Our walking robot needs something under each foot that grips polished hall floors and takes the click out of its steps.

It goes under a flat aluminium plate, 84 mm wide and 228 mm long. Measured from the ankle's centre line, the plate runs from 67 mm behind to 161 mm ahead. An opening goes through it near the toe, 44 mm wide, from 122 to 150 mm ahead. Four M5 cap screws with 8.5 mm heads are driven from below through the plate, at 14 ahead, 20 either side, and at 52 behind, 26 either side. A painted cover surrounds the plate. Its lower edge is 98 mm wide overall, runs from 74 behind to 168 ahead, and lies 0.4 mm above the plate's underside. It must not touch the floor.

One foot at times carries the whole robot with its load, 79 kg. When worn, it should be changed together with the plate, without peeling anything off. 40 a year.

A flat pad does all of this, so it is cut from 5 mm rubber sheet with a simple knife die. A moulded tread would need a mould for only 40 pieces a year.

The outline is 98 by 242 mm, 7 mm larger than the plate all round. It follows the cover's lower edge, so the rubber meets the floor first and the paint stays clear. The corners are rounded by 12 to 16 mm, since sharp rubber corners lift.

The whole load on one foot is 79 × 9.81 = 775 N. The plate backs roughly 173 cm² of the rubber, without the 7 mm rim, the toe opening and the screw holes. Over this area that is 0.045 MPa, which hardly squeezes the sheet, so the foot stays steady.

Four 10 mm holes lie under the screws. The 8.5 mm heads pass through them, and plate and sole come off together, since the sole is glued to the plate's underside.

The part in FreeCAD (millimetres):

```python
"""Sole."""

import math
import FreeCAD as App
import Part
from FreeCAD import Vector


def pair(x, y):
    return (x, y), (-x, y)


SOLE_T = 5
FOOT_PLAN = [(37, -74, 12), (49, -62, 12), (49, 142, 16), (29, 168, 14)]
YOKE_SCREWS = [*pair(20, 14), *pair(26, -52)]


def outline(*corners):
    """A polygon through corners (u, v, fillet radius)."""
    points, arcs, edges = [Vector(u, v, 0) for u, v, r in corners], [], []
    for k, (p, corner) in enumerate(zip(points, corners)):
        a = (points[k - 1] - p).normalize()
        b = (points[(k + 1) % len(points)] - p).normalize()
        r, half = corner[2], a.getAngle(b) / 2
        middle = p + (a + b).normalize() * (r / math.sin(half) - r)
        arcs.append((p + a * (r / math.tan(half)), middle, p + b * (r / math.tan(half))))
    for k, arc in enumerate(arcs):
        edges.append(Part.LineSegment(arcs[k - 1][2], arc[0]).toShape())
        edges.append(Part.Arc(*arc).toShape())
    return Part.Face(Part.Wire(edges))


def twin(*corners):
    """A polygon that is symmetric about u = 0, from the corners of its +u half."""
    return outline(*corners, *((-u, v, r) for u, v, r in reversed(corners)))


sole = twin(*FOOT_PLAN).extrude(Vector(0, 0, SOLE_T))
holes = [Part.makeCylinder(5, SOLE_T, Vector(x, y, 0)) for x, y in YOKE_SCREWS]  # a worn sole comes off with its plate

result = sole.cut(holes)
Part.show(result)
```
